This part carries the turning torque, 880 N m at peak, from a robot's waist gear up to the turntable. Heights are from its lower seat. Below lies a 12 mm plate on the gear's hub, whose 90 mm face has a 32 mm pilot bore, reaching 18 mm down, and eight M12 screws coming up on a 54 mm circle. Above, at 153 mm, is the turntable's underside, with a separate shim of about 4 mm under it; the turntable has a 40 mm pilot bore, six M10 screws and two 10 mm dowels, all on a 76 mm circle. A cable carrier is fastened to the side by two M4 screws at 20 and 85 mm, and its floor leaves a 104 mm hole round the shaft from 12 mm up. Seen from above, one M12 and one M10 screw lie on the same radius; the dowels are at 90° to it, midway between M10 screws, and the carrier's screws are in line with one dowel. We build 300 robots a year.

Torque alone would allow a slim shaft: at 100 mm diameter, 880 N m gives under 5 MPa of shear. The screw circles set the size. M10 threads on a 76 mm circle need metal outside them, and 100 mm leaves 7 mm while passing the carrier's floor with 2 mm all round.

I turn it from C45 bar, 149 mm between seats, with a 20 mm hole through. The foot is 90 mm across to match the hub's face. A 31.96 mm pilot, 17 mm long, goes through the plate into the hub, and a 39.96 mm pilot, 12 mm long, passes the shim and centres the turntable.

Six M10 screws at about 28 kN hold 6 × 28 × 0.15 × 0.038 = 0.96 kN m by friction, barely above the peak. So the top also has two reamed 10 mm dowel holes, which could carry it alone at 11.6 kN each. The turntable's holes are reamed apart from these, so I ream both in one set-up and keep each axis within a 0.02 mm zone, measured from the upper seat and pilot. The carrier's M4 threads are drilled in a jig.

The part in FreeCAD (millimetres):

```python
"""Waist shaft."""

import math
import FreeCAD as App
import Part
from FreeCAD import Vector

COARSE = {4: 0.7, 10: 1.5, 12: 1.75}


class Holes:
    """Like holes that start on a face and run against its normal."""

    def __init__(self, name, face, spots, d, depth, kind):
        self.name = name
        self.face = face
        self.spots = spots
        self.d = d
        self.depth = depth
        self.kind = kind  # tap or ream

    @property
    def lead(self):
        return COARSE[self.d]

    @property
    def core(self):
        """The tap drill."""
        return round(10 * (self.d - self.lead)) / 10

    @property
    def drilled(self):
        """How deep the tap drill goes."""
        return self.depth + 2.5 * self.lead


def polar(radius, angle):
    return radius * math.cos(math.radians(angle)), radius * math.sin(math.radians(angle))


def circle(diameter, count, start=0):
    return [polar(diameter / 2, start + 360 * k / count) for k in range(count)]


def up(z):
    return App.Placement(Vector(0, 0, z), App.Rotation())


def down(z):
    """An underside; its x is the piece's."""
    return App.Placement(Vector(0, 0, z), App.Rotation(Vector(1, 0, 0), 180))


def radial(radius, angle, z):
    """A face that touches a cylinder about z; its x is the piece's z."""
    x_dir, normal = Vector(0, 0, 1), Vector(*polar(1, angle), 0)
    return App.Placement(Vector(*polar(radius, angle), z), App.Rotation(x_dir, normal.cross(x_dir), normal, "ZXY"))


PLAY = 0.04  # off a spigot's diameter
LEAD_IN = 0.6

GEAR_BORE = 32
GEAR_BOSS_PCD = 54
HUB_SEAL = (90, 110, 12)
CARRIER = (20, 73)
CARRIER_WALLS = (2.5, 8)
CRANK_OUT = 116
CHEEK_OUT = 183
HUB_PILOT = 5
_pilot = GEAR_BORE / 2
OUTPUT_BOLTS = circle(GEAR_BOSS_PCD, 8)
FOOT_H = 290
DRUM_H = 251
STOP_ARM_T = 12
SHELF_Z = 91
TRAY_T = 3.42
CARRIER_END = 90  # angle of the turning end at waist 0
CARRIER_Z = SHELF_Z + TRAY_T + 0.5
CARRIER_ROWS = [CARRIER_WALLS[1] / 2, CARRIER[1] - CARRIER_WALLS[1] / 2]
STOP_ARM_Z = CHEEK_OUT - CRANK_OUT  # underside of the 12 mm plate on the gear's hub, above the robot's cast foot
FORK_Z = FOOT_H + DRUM_H + 3
TABLE_WEB = 22
TABLE_PILOT = 40
TABLE_SHAFT_SCREWS = circle(76, 6)
TABLE_SHAFT_DOWELS = circle(76, 2, 90)
WAIST_SHIM_T = 4  # ground at assembly to the measured gap, 3.5 to 4.5, within 0.01 and parallel, so that neither waist bearing strains the other
SHAFT_Z, SHAFT_R, SHAFT_FOOT = FOOT_H + STOP_ARM_Z + STOP_ARM_T, 50, (HUB_SEAL[0] / 2, 8)
SHAFT_L, SHAFT_PILOT, SHAFT_SPIGOT = FORK_Z - TABLE_WEB - WAIST_SHIM_T - SHAFT_Z, STOP_ARM_T + HUB_PILOT, WAIST_SHIM_T + 8
WAIST_SHAFT = [(10, -SHAFT_PILOT, LEAD_IN), (_pilot - PLAY / 2, -SHAFT_PILOT, LEAD_IN), (_pilot - PLAY / 2, 0), (SHAFT_FOOT[0], 0, 1), SHAFT_FOOT, (SHAFT_R, SHAFT_FOOT[1], 1),
               (SHAFT_R, SHAFT_L, 1), (TABLE_PILOT / 2 - PLAY / 2, SHAFT_L), (TABLE_PILOT / 2 - PLAY / 2, SHAFT_L + SHAFT_SPIGOT, 1), (10, SHAFT_L + SHAFT_SPIGOT, LEAD_IN)]
WAIST_SHAFT_HOLES = [Holes("output bolts", down(0), OUTPUT_BOLTS, 12, 19, "tap"), Holes("turntable", up(SHAFT_L), TABLE_SHAFT_SCREWS, 10, 17, "tap"),
                     Holes("dowels that take the torque", up(SHAFT_L), TABLE_SHAFT_DOWELS, 10, 12.5, "ream")]
SHAFT_CARRIER_TAPS = Holes("carrier", radial(SHAFT_R, CARRIER_END, FOOT_H + CARRIER_Z - SHAFT_Z), [(z, 0) for z in CARRIER_ROWS], 4, 11.5, "tap")


def broken(points):
    """An outline with its chamfers worked out."""
    out = []
    for before, (r, z, *edge), after in zip(points[-1:] + points, points, points[1:] + points[:1]):
        if edge:
            for p in (before, after):
                share = edge[0] / math.dist(p[:2], (r, z))
                out.append((r + (p[0] - r) * share, z + (p[1] - z) * share))
        else:
            out.append((r, z))
    return out


def outline(points):
    """A closed face through the points."""
    corners = [Vector(r, 0, z) for r, z in broken(points)]
    return Part.Face(Part.makePolygon(corners + corners[:1]))


def drill(piece, *sets):
    """Cuts sets of holes."""
    for h in sets:
        for x, y in h.spots:
            spot = (h.face * App.Placement(Vector(x, y, 0), App.Rotation())).toMatrix()
            hole = Part.makeCylinder(h.d / 2, h.depth + 1, Vector(0, 0, -h.depth))
            piece = piece.cut(hole.transformed(spot))
            if h.kind == "tap":
                core = Part.makeCylinder(h.core / 2, h.drilled, Vector(0, 0, -h.drilled))
                piece = piece.cut(core.transformed(spot))
    return piece


def turned(points, *holes):
    piece = outline(points).revolve(Vector(0, 0, 0), Vector(0, 0, 1), 360)
    return drill(piece, *holes).removeSplitter()


result = turned(WAIST_SHAFT, *WAIST_SHAFT_HOLES, SHAFT_CARRIER_TAPS)
Part.show(result)
```
